A spraying drone needs a 16 litre chemical tank that also forms its upper shell and has a hold for one hand; 300 a year. Measured from the centre of the frame's top (x right, y aft, z up), it rests on the frame at z = 0 and may pass down through a 188 × 160 mm deck opening centred at y = −93, where brackets hold it by M5 screws at x = ±91.5, y = −95 and −45, z = −60, and where a 38 × 4 threaded outlet cover, which reaches 12 mm below the outlet, must unscrew 9 mm downward above a battery hood at z = −218. The filler faces up at the rear, takes a cap with a 99.5 × 6 thread and opens at least 70 mm; rotors 914 mm across turn at (±530, ±530), their blades from z = 54 up, and landings reach 2 g.

The shape is closed and curved both ways, with a deep pocket below. I mould it rotationally in HDPE, which resists crop chemicals: 3 mm of wall, no core, and a mould that parts along the spine.

The upper body rests flat on the frame and keeps more than 15 mm outside the rotor discs in plan. A sump of 180 × 152 mm goes down through the deck and holds about 4 litres, and a funnel in its floor leads the last of the spray to a 24 mm outlet at z = −188.5. Cover and hood then have 18 mm between them, twice what unscrewing takes.

Such mouldings stray by up to 2 %, 1.8 mm on the sump's half width, and the deck leaves 4.

Both necks carry moulded threads; the filler is cut open to 80 mm afterwards. Blind pockets in the sump's sides take flanged M5 inserts, with the wall following round them so that nothing leaks. An opening of 128 × 30 mm through the ridge makes the handle.

The part in build123d (millimetres):

```python
"""Spray tank. Here z is measured from the ground: the frame's top, the brief's z = 0, lies at z = 402."""

import functools
import math
from build123d import *

FRAME_Z0, FRAME_Z1 = 360, 402
TANK_WALL = 3
TANK_ROWS = [
    (-319, 0, 418, (13, 419), (17, 424), (16, 430), (14, 432), (12, 433), (9, 434), (7, 434.5), (5, 435), (3, 435.5)),
    (-316, 0, 410, (34, 413), (44, 422), (41, 436), (36, 441), (30, 444), (24, 447), (18, 449), (11, 452), (4, 453)),
    (-306, 0, 401, (66, 404), (80, 421), (77, 442), (66, 450), (55, 455), (44, 460), (33, 464), (20, 468), (6, 471)),
    (-288, 0, 397, (97, 400), (113, 424), (109, 450), (92, 460), (78, 466), (62, 472), (46, 477), (28, 483), (7, 488)),
    (-260, 0, 397, (123, 400), (141, 430), (136, 459), (112, 470), (95, 476), (75, 484), (55, 493), (34, 502), (9, 511)),
    (-220, 0, 397, (146, 400), (167, 436), (158, 465), (128, 476), (106, 483), (83, 494), (62, 510), (38, 524), (14, 539)),
    (-180, 0, 397, (162, 400), (183, 440), (166, 466), (128, 478), (106, 485), (86, 494), (68, 514), (38, 528), (24, 556)),
    (-135, 0, 397, (164, 400), (181, 440), (170, 465), (116, 472), (109, 487), (79, 490), (72, 512), (26, 513), (25, 562)),
    (-88, 0, 397, (157, 400), (174, 438), (172, 464), (114, 470), (108, 486), (76, 488), (69, 508), (24, 510), (23, 558)),
    (-35, 0, 397, (136, 400), (143, 436), (143, 462), (111, 468), (105, 484), (73, 486), (66, 505), (24, 508), (21, 548)),
    (30, 0, 397, (132, 400), (136, 434), (137, 461), (108, 466), (102, 482), (71, 484), (64, 502), (27, 505), (21, 534)),
    (80, 0, 397, (131, 400), (133, 432), (132, 458), (106, 464), (100, 480), (69, 482), (62, 499), (32, 504), (22, 524)),
    (150, 0, 397, (137, 400), (146, 430), (142, 455), (104, 462), (98, 477), (69, 479), (62, 495), (36, 500), (22, 508)),
    (200, 4, 397, (129, 400), (144, 430), (138, 454), (100, 460), (93, 476), (66, 478), (58, 491), (36, 494), (20, 497)),
    (236, 9, 397, (106, 400), (117, 430), (115, 453), (92, 460), (84, 475), (62, 479), (53, 487), (34, 489), (18, 490)),
    (260, 12, 398, (78, 401), (83, 430), (83, 454), (76, 464), (68, 477), (54, 482), (44, 487), (28, 488), (14, 489)),
    (268, 13, 404, (60, 407), (64, 432), (64, 454), (60, 464), (53, 475), (45, 480), (36, 482), (24, 483), (12, 483.5)),
    (270, 13, 414, (46, 417), (50, 434), (50, 451), (47, 460), (42, 467), (36, 471), (28, 473), (19, 474), (9, 474.5))]
CHEEK_AT, CHEEK_WAY, CHEEK_R = (142, -243, 435), (0.82, -0.57, -0.04), 700  # the dished facets on both sides of the nose
GRIP_Y, GRIP_Z, GRIP_L, GRIP_H, GRIP_SLOPE = -90, 527, 128, 30, -8
FILLER_Y, FILLER_Z, FILLER_TILT = 162, 549, 8.5  # middle of the cap's top
CAP_H = 22
CAP_WALL = 3
COLLAR_NECK_D = 104
NECK_THREAD = NECK_D, NECK_PITCH, NECK_DEPTH, NECK_TIP, NECK_PLAY = 99.5, 6, 2.6, 2.45, 1.05  # the play on its radius takes a neck that is 2 % large, and the depth one that is 2 % small
FILLER_BORE = 80
GASKET_T = 2
SUMP_W, SUMP_Y, SUMP_L, SUMP_Z, FUNNEL_Z = 180, -93, 152, 239, 224
OUTLET_Z = 213.5
OUTLET_BORE = 24
OUTLET_TRAVEL = 9
OUTLET_THREAD = OUTLET_D, OUTLET_PITCH, OUTLET_DEPTH, _, OUTLET_PLAY = 38, 4, 1.5, 1.75, 0.45
TANK_SCREW_Y, TANK_SCREW_Z = (-95, -45), 342
INSERT_D = 7
INSERT_L = 8
TANK_SEAM = (1.2, 0.4)  # width and height of the line that the mould leaves along the spine
ADD, CUT, KEEP = Mode.ADD, Mode.SUBTRACT, Mode.INTERSECT
LOW = (Align.CENTER, Align.CENTER, Align.MIN)


def sin(a):
    return math.sin(math.radians(a))


def cos(a):
    return math.cos(math.radians(a))


def tan(a):
    return math.tan(math.radians(a))


def both(points):
    """Half an outline at x >= 0 and its mirror image."""
    return [*points, *[(-p[0], *p[1:]) for p in reversed(points) if p[0]]]


def outline(points):
    """A sketch through corners (u, v) or (u, v, radius)."""
    with BuildSketch(mode=Mode.PRIVATE) as sketch:
        area = sum(a[0] * b[1] - a[1] * b[0] for a, b in zip(points, [*points[1:], points[0]]))
        Polygon(*[p[:2] for p in points][::1 if area > 0 else -1], align=None)
        for u, v, *radius in points:
            if radius and radius[0]:
                fillet(sketch.vertices().sort_by_distance((u, v, 0))[0], radius[0])
    return sketch.sketch.face()


def prism(shape, w0, w1, on=Plane.XY, mode=ADD):
    """Extrudes an outline or a sketch from w0 to w1 along the plane's normal."""
    face = outline(shape) if isinstance(shape, list) else shape
    extrude(on.offset(w0) * face, w1 - w0, dir=on.z_dir, mode=mode)


def slab(u0, u1, v0, v1, w0, w1, r=0, on=Plane.XY, mode=ADD):
    prism([(u0, v0, r), (u1, v0, r), (u1, v1, r), (u0, v1, r)], w0, w1, on, mode)


def discs(d, w0, w1, at=((0, 0),), on=Plane.XY, mode=ADD):
    with Locations(on.offset(min(w0, w1))), Locations(*at):
        Cylinder(d / 2, abs(w1 - w0), align=LOW, mode=mode)


def holes(d, w0, w1, at=((0, 0),), on=Plane.XY):
    discs(d, w0, w1, at, on, CUT)


def turned(profile, on=Plane.XY, mode=ADD):
    """Revolves (radius, height) corners about the plane's normal."""
    revolve(on * (Plane.XZ * outline(profile)), Axis(on.origin, on.z_dir), mode=mode)


def cut_thread(form, w0, w1, on=Plane.XY, nut=False):
    """A right-hand 30 degree trapezoid thread from w0 to w1. A nut on the same plane lies against the flanks that hold it down."""
    d, pitch, depth, tip, play = form
    root = d / 2 + play if nut else d / 2 - depth
    mouth, half = root + (depth + 0.3) * (-1 if nut else 1), tip / 2 + (depth + 0.3) * tan(15)
    turns = math.ceil((w1 - w0 + 2 * half) / pitch)
    start = w1 + half - turns * pitch if nut else w0 - half
    groove = Solid.sweep(Plane.XZ * outline([(root, -tip / 2), (root, tip / 2), (mouth, half), (mouth, -half)]), Wire([Edge.make_helix(pitch, pitch, root)]), is_frenet=True)
    for k in range(turns):
        add(on.location * Pos(0, 0, start + k * pitch) * Rot(0, 0, 360 * (start - nut * nut_phase(form)) / pitch) * groove, mode=CUT)


def nut_phase(form):
    """How far along the axis the nut's groove lies from the screw's."""
    _, _, depth, tip, play = form
    return tip + (depth + play) * tan(15) - 0.02


def between(rows, count, steps):
    """Rows at even steps on curves that pass through the given ones without overshoot."""
    rates = [[(v - u) / h for u, v in zip(a, b)] for a, b, h in zip(rows, rows[1:], steps)]
    slopes = [rates[0], *([2 * p * q / (p + q) if p * q > 0 else 0 for p, q in zip(a, b)] for a, b in zip(rates, rates[1:])), rates[-1]]
    out = []
    for i in range(count):
        s, k = i * sum(steps) / (count - 1), 0
        while k < len(steps) - 1 and s > steps[k]:
            s, k = s - steps[k], k + 1
        t, h = s / steps[k], steps[k]
        out.append([(1 + 2 * t) * (1 - t) ** 2 * a + t * (1 - t) ** 2 * h * p + t * t * (3 - 2 * t) * b + t * t * (t - 1) * h * q
                    for a, b, p, q in zip(rows[k], rows[k + 1], slopes[k], slopes[k + 1])])
    return out


FILLER = Plane((0, FILLER_Y, FILLER_Z), (1, 0, 0), (0, sin(FILLER_TILT), cos(FILLER_TILT)))
NECK_TOP = -CAP_WALL - GASKET_T
SPOUT = Plane((0, SUMP_Y, OUTLET_Z), (1, 0, 0), (0, 0, -1))


def tank_rings():
    """The top shell's sections as rings of points, each corner of a row rounded off."""
    rows = [(*row[:3], *[c for corner in row[3:] for c in corner]) for row in TANK_ROWS]
    steps = [math.hypot(b[0] - a[0], 1.5 * (b[5] - a[5])) for a, b in zip(rows, rows[1:])]
    rings = []
    for y, lean, floor, *sizes in between(rows, 46, steps):
        half = list(zip(sizes[::2], sizes[1::2]))
        (foot, foot_z), (wide, wide_z) = half[:2]
        half = [(foot * 0.4, floor), (foot * 0.88, floor), half[0], (foot + 0.35 * (wide - foot), foot_z + 0.25 * (wide_z - foot_z)), *half[1:]]
        corners = [Vector(x, y + (z - FRAME_Z1) * tan(lean), z) for x, z in both(half)]
        rings.append([a * ((1 - t) ** 2 / 2) + b * (0.5 + t * (1 - t)) + c * (t * t / 2)
                      for a, b, c in zip([corners[-1], *corners], corners, [*corners[1:], corners[0]]) for t in (0, 0.5)])
    return rings


def tank_shell(wall):
    """The sculpted top, or with a wall the room in it."""
    rings = tank_rings()
    count, last = len(rings[0]), len(rings) - 1
    wires = []
    for i, ring in enumerate(rings):
        outward = [(rings[min(i + 1, last)][j] - rings[max(i - 1, 0)][j]).cross(ring[(j + 1) % count] - ring[j - 1]).normalized() for j in range(count)]
        if i in (0, last):
            lean = TANK_ROWS[-bool(i)][1]
            outward = [Vector(0, cos(lean), -sin(lean)) * (1 if i else -1)] * count
        wires.append(Wire([Edge.make_spline([p - n * wall for p, n in zip(ring, outward)], periodic=True, parameters=list(range(count + 1)))]))
    return Solid.make_loft(wires)


def insert_pocket(on, wall):
    """A blind pocket for a threaded insert; the moulded wall follows it round."""
    r = INSERT_D / 2 + 0.85 * wall
    turned([(0, 1), (r + wall, 1), *[(r + wall, -wall), (r, -wall, 2)] * bool(wall), (r, -INSERT_L - 2 - r, r - 0.5), (0, -INSERT_L - 2 - r)], on, CUT)


def neck_thread(form, w0, w1, on):
    with BuildPart() as band:
        r, depth = form[0] / 2, form[2] + 0.5
        turned([(0, w0), (r - depth, w0), (r, w0 + depth / 2), (r, w1 - depth / 2), (r - depth, w1), (0, w1)], on)
        cut_thread(form, w0, w1, on)
    return band.part


@functools.cache
def tank_body(wall):
    with BuildPart() as body:
        add(tank_shell(wall))
        slab(-200, 200, -350, 350, FRAME_Z0, FRAME_Z1 + wall, mode=CUT)
        for side in (-1, 1):
            cheek = Plane((side * CHEEK_AT[0], *CHEEK_AT[1:]), z_dir=(side * CHEEK_WAY[0], *CHEEK_WAY[1:]))
            with Locations(cheek.offset(CHEEK_R).location * Rot(0, 90, 90)):
                Sphere(CHEEK_R + wall, mode=CUT)
        # the grip, flared to both sides
        loft([Plane((x, GRIP_Y, GRIP_Z + 0.8 * flare), (0, cos(GRIP_SLOPE), sin(GRIP_SLOPE)), (1, 0, 0)) * Face(Wire([Edge.make_ellipse(GRIP_L / 2 + 2 * flare + wall, GRIP_H / 2 + flare + wall)]))
              for x, flare in ((-60, 14), (-22, 2.5), (0, 0), (22, 2.5), (60, 14))], mode=CUT)
        fillet(edges(Select.NEW), 6 - wall)
        neck = NECK_D / 2 - NECK_DEPTH - 0.1 - 0.9 * wall
        turned([(0, -75), (COLLAR_NECK_D / 2 + 3 - wall, -75), (COLLAR_NECK_D / 2 - wall, -CAP_H - 4 - wall / 2), (neck, -CAP_H - 1 - wall / 2), (neck, NECK_TOP - wall, wall), (0, NECK_TOP - wall)], FILLER)
        fillet([e for e in edges(Select.NEW) if e.length > 20], 4 + wall)
        with BuildPart():
            slab(wall - SUMP_W / 2, SUMP_W / 2 - wall, SUMP_Y - SUMP_L / 2 + wall, SUMP_Y + SUMP_L / 2 - wall, SUMP_Z + wall, FRAME_Z1 + 10, 16 - wall)
            fillet(edges().group_by(Axis.Z)[0], 8 - wall)
        fillet(edges(Select.NEW), 3 + wall)
        neck = OUTLET_D / 2 - OUTLET_DEPTH - 0.1 - wall
        turned([(0, OUTLET_Z + wall), (neck, OUTLET_Z + wall), (neck, FUNNEL_Z + wall, 1 + wall), (42 - wall / 3, FUNNEL_Z + 1 + wall, 12 - wall),
                (58 - 1.4 * wall, SUMP_Z + 2), (58 - 1.4 * wall, SUMP_Z + 6), (0, SUMP_Z + 6)], Plane((0, SUMP_Y, 0)))
        for side in (-1, 1):
            for y in TANK_SCREW_Y:
                insert_pocket(Plane((side * SUMP_W / 2, y, TANK_SCREW_Z), z_dir=(side, 0, 0)), wall)
        if not wall:
            add(neck_thread(NECK_THREAD, NECK_TOP - 13, NECK_TOP, FILLER))
            add(neck_thread(OUTLET_THREAD, 0.5 - OUTLET_TRAVEL, 0, SPOUT))
            with BuildPart():  # seam
                add(tank_shell(-TANK_SEAM[1]))
                slab(-TANK_SEAM[0] / 2, TANK_SEAM[0] / 2, TANK_ROWS[2][0], FILLER_Y - COLLAR_NECK_D / 2, TANK_ROWS[0][-1][1], 600, mode=KEEP)
                add(tank_shell(1), mode=CUT)
    return body.part


with BuildPart() as tank:
    add(tank_body(0))
    add(tank_body(TANK_WALL), mode=CUT)
    holes(FILLER_BORE, NECK_TOP - TANK_WALL - 1, 0, on=FILLER)
    holes(OUTLET_BORE, OUTLET_Z - 1, OUTLET_Z + TANK_WALL + 1, [(0, SUMP_Y)])

result = tank.part
```
